Turning this screw with an 8 mm hex key stiffens the ankle of a walking exoskeleton, by moving a spring closer to the part it presses on. It fits an aluminium housing 28 mm thick with an M24 × 1.5 thread 10 mm long, below a counterbore 25.6 mm across, whose floor lies 7.75 mm under the screw's top when it is wound out. From there it travels 4.5 turns down and must stop by itself. With its top face as datum, it holds a die spring 20 mm outside, 10 mm inside and 31.5 mm long, whose upper end is at 4 mm depth. It must also guide a plunger with a 5.84 mm stem, which carries the spring's lower end, rises 7.5 mm, and is kept by an M4 cap screw in its top. The spring pushes with up to 1.63 kN. Yearly need: 160.

Spring, plunger and screw go in as one cartridge, so the screw is both a cup and a guide. The spring stands in a ring-shaped well round a central stem, 9.8 mm across, which is bored 6 mm over its last 11 mm to guide the plunger. Above that the bore opens to 8.1 mm, for the cap screw's head to rise in.

The well leaves under 1 mm of wall beneath the thread. It still carries only 1,630 / (π × 21 × 0.93) = 27 MPa. Steel is chosen because it will not seize in an aluminium thread and gives the moving stem a hard guide. The 42CrMo4 is turned, threaded and reamed, and the spring's well is milled.

A rim of 25.4 mm lands on the counterbore's floor after 6.75 mm, which is the end stop. The relief groove under it lets the thread run out. The 8 mm hexagon is 3.5 mm deep, which keeps the key clear of the plunger's screw.

The model, in build123d:

```python
"""Stiffness screw."""

import math
from functools import cache
from build123d import *

CUT = Mode.SUBTRACT
STIFFENER_D = 24
STIFFENER_H = 20
STIFFENER_LID = 4
STIFFENER_KEY = 8
STIFFENER_RIM_D, STIFFENER_RIM, STIFFENER_NECK = 25.4, 1, 3.4  # wound right in, its rim lands on the floor of the housing's counterbore
STIFF_SPRING_D = 20
STIFF_SPRING_FITTED = 31.5
PLUNGER_D = 6
PLUNGER_ROOT = 0.5
PLUNGER_GUIDE = 11
PLUNGER_TRAVEL = 7.5


def polar(r, angle):
    return r * math.cos(math.radians(angle)), r * math.sin(math.radians(angle))


def outline(*corners):
    """A face from its corners (x, y) or (x, y, radius)."""
    points, edges, ends = [Vector(c[0], c[1]) for c in corners], [], []
    for k, corner in enumerate(corners):
        p, radius = points[k], corner[2] if len(corner) > 2 else 0
        a, b = (points[k - 1] - p).normalized(), (points[(k + 1) % len(points)] - p).normalized()
        half = math.radians(a.get_angle(b)) / 2
        back = radius / math.tan(half)
        ends.append((p + a * back, p + (a + b).normalized() * (radius / math.sin(half) - radius) if radius else None, p + b * back))
    for (start, middle, end), following in zip(ends, ends[1:] + ends[:1]):
        if middle is not None:
            edges.append(Edge.make_three_point_arc(start, middle, end))
        if (following[0] - end).length > 1e-6:
            edges.append(Edge.make_line(end, following[0]))
    face = Face(Wire(edges))
    return face if face.normal_at().Z > 0 else -face


def slab(faces, z0, z1, mode=Mode.ADD, plane=Plane.XY):
    """Extrudes a face, or several, from z0 to z1 over the plane."""
    faces = faces if isinstance(faces, list) else [faces]
    extrude([plane.offset(z0) * f for f in faces], z1 - z0, dir=plane.z_dir, mode=mode)


def spin(profile, places=(Location(),), mode=Mode.ADD):
    """Revolves a profile of (r, z) or (r, z, radius) about the Z of each place."""
    for place in places:
        revolve(place * (Plane.XZ * outline(*profile)), Axis.Z.located(place), mode=mode)


def sleeve(inner, outer, z0, z1, edge=0):
    """The profile of a ring or pin, with chamfers outside."""
    rim = [(outer / 2 - edge, z0), (outer / 2, z0 + edge), (outer / 2, z1 - edge), (outer / 2 - edge, z1)] if edge else [(outer / 2, z0), (outer / 2, z1)]
    return [(inner / 2, z0), *rim, (inner / 2, z1)]


PLUNGER_SEAT = -STIFFENER_LID - STIFF_SPRING_FITTED
GUIDE_END = PLUNGER_SEAT + PLUNGER_TRAVEL
PLUNGER_TOP = GUIDE_END + PLUNGER_GUIDE
STIFFENER_WELL = (STIFF_SPRING_D / 4 - 0.1, STIFF_SPRING_D / 2 + 0.15)
STIFFENER_RELIEF = [(11, -STIFFENER_NECK), (11, -STIFFENER_RIM)]
STIFFNESS_SCREW = [(PLUNGER_D / 2 + PLUNGER_ROOT, GUIDE_END), (STIFFENER_WELL[0], GUIDE_END), *((r, -STIFFENER_LID) for r in STIFFENER_WELL), (STIFFENER_WELL[1], -STIFFENER_H), *sleeve(0, STIFFENER_D, -STIFFENER_H, 0, 0.9)[1:3],
                   (STIFFENER_D / 2, -STIFFENER_NECK), *STIFFENER_RELIEF, *sleeve(STIFFENER_KEY + 0.1, STIFFENER_RIM_D, -STIFFENER_RIM, 0)[1:], (STIFFENER_KEY / 2 + 0.05, PLUNGER_TOP), (PLUNGER_D / 2, PLUNGER_TOP),
                   (PLUNGER_D / 2, GUIDE_END + PLUNGER_ROOT), (PLUNGER_D / 2 + PLUNGER_ROOT, GUIDE_END + PLUNGER_ROOT)]


@cache
def make_stiffness_screw():
    """A cup for the spring, round a guide for the plunger."""
    with BuildPart() as piece:
        spin(STIFFNESS_SCREW)
        slab(hexagon(STIFFENER_KEY), 0.5 - STIFFENER_LID, 0, CUT)
    return piece.part


def hexagon(across):
    return outline(*(polar(across / math.sqrt(3), 60 * k) for k in range(6)))


result = make_stiffness_screw()
```
